Two shoulder straps hold a patient in a test chair. Their anchor plates, 3 mm thick, are each fastened by one M8 screw, 188 mm to the left and right of the chair's middle, behind the backrest. What is needed is the piece that carries these anchors and ties together three 30 mm wide uprights, centred at 0 and 110 mm to each side, whose rear faces are flush. From its anchor each strap runs up behind the back and over the shoulder, and pulls with up to 1 kN. The screws are 12 mm long and are put in from behind. 300 a year, indoors.

A flat bar across the uprights does both jobs, and its best direction for load is the one in which the straps pull. I laser-cut it from 8 mm S235 plate, 406 mm long and 40 mm high, and weld it to all three rear faces.

The strap pulls upward, in the plane of the plate. From the outer upright's edge to the anchor is 63 mm, so the moment is 63 N m and the stress 63,000 / 2,133 = 30 MPa. The same pull square to the plate would give about 150 MPa, still below yield, so a jerk to the rear does no harm.

The 8 mm thickness gives each M8 screw a thread as long as its diameter, without a nut. The tapped holes sit 15 mm from the ends, and the corners are rounded to 10 mm, because hands and straps pass there.

The part in CadQuery (millimetres):

```python
"""Back tie. The shoulder straps are anchored to its ends."""

import cadquery as cq

STRAP_X = 188
ANCHOR_T = 8

tie = (
    cq.Workplane("XY")
    .rect(2 * STRAP_X + 30, 40)
    .extrude(ANCHOR_T)
    .edges("|Z")
    .fillet(10)
)

holes = (
    cq.Workplane("XY")
    .pushPoints([(-STRAP_X, 0), (STRAP_X, 0)])
    .circle(8 / 2)
    .extrude(ANCHOR_T)
)

result = tie.cut(holes)
```
